Four fingers of a prosthetic hand open and close together. They need a common shaft. Positions are measured along it from the hand's middle.

- Four finger levers, each 2 mm thick, are centred at ±10 and ±30 mm. A spacer and two bearing sleeves fill the gaps, so the stack is 62 mm long and must be held tight end to end.
- Levers and sleeves have square holes, 5.08 mm across with 0.5 mm corner radii.
- The sleeves turn in frame cheeks centred at ±19 mm.
- Each inner lever loads the shaft with up to 190 N toward the wrist. An outer finger can pass on 0.6 N m of twist.
- It swings about 30°, inside a glove that traps sweat.
- Make 150 a year, one per hand.

The square holes suggest drawn 5 mm square bar: the section comes finished, and only the length, corners and ends need work. The bar is sawn to 61.6 mm. That is 0.4 mm shorter than the stack, so an M3 screw and washer at each end clamp the levers and not the shaft.

Bending is greatest between the inner levers: 190 N × 9 mm / (5³ / 6) = 82 MPa while the load is square to a flat. With the hand fully open the bar has turned 30° to the load, and its corners see 82 × (cos 30° + sin 30°) = 112 MPa. The twist of one outer finger adds 600 / (0.208 × 5³) = 23 MPa. Plain 304 stainless carries both without hardening and stands the sweat.

The threads are 7 mm deep. With their run-out they end outside the cheeks, so the most heavily bent section stays solid. The long edges have 0.5 mm radii, and the ends 0.3 mm chamfers to find the squares.

CAD program (build123d, mm):

```python
"""Finger shaft."""

from build123d import *

FLIP = Rot(180, 0, 0)
TAP_DRILL = {3: 2.5, 4: 3.3, 12: 10.5}
TAP_RUN_OUT = 1.5
FINGER_PITCH = 20
CORE_T = 2
FINGER_SHAFT_A = 5
FINGER_SHAFT_CORNER = 0.5
FINGER_SHAFT_THREAD = 7
FINGER_STACK = 1.5 * FINGER_PITCH + CORE_T / 2
FINGER_SHAFT_END, FINGER_SHAFT_LEAD = FINGER_STACK - 0.2, 0.3  # short of the stack, so that the screws clamp it


def tapped(d, depth):
    """A blind tapped hole that goes down from z = 0, with the tap drill's run-out and point."""
    pilot, end = TAP_DRILL[d] / 2, -depth - TAP_RUN_OUT
    corners = [(0, 0.5), (d / 2, 0.5), (d / 2, -depth), (pilot, -depth), (pilot, end), (0, end - 0.6 * pilot)]
    return Solid.revolve(Face(Wire.make_polygon([(r, 0, z) for r, z in corners])), 360, Axis.Z)


with BuildPart() as shaft:
    Box(FINGER_SHAFT_A, FINGER_SHAFT_A, 2 * FINGER_SHAFT_END)
    fillet(shaft.edges().filter_by(Axis.Z), FINGER_SHAFT_CORNER)
    chamfer(shaft.faces().filter_by(Plane.XY).edges(), FINGER_SHAFT_LEAD)
    with Locations(Pos(0, 0, FINGER_SHAFT_END), FLIP * Pos(0, 0, FINGER_SHAFT_END)):
        add(tapped(3, FINGER_SHAFT_THREAD), mode=Mode.SUBTRACT)

result = shaft.part
```
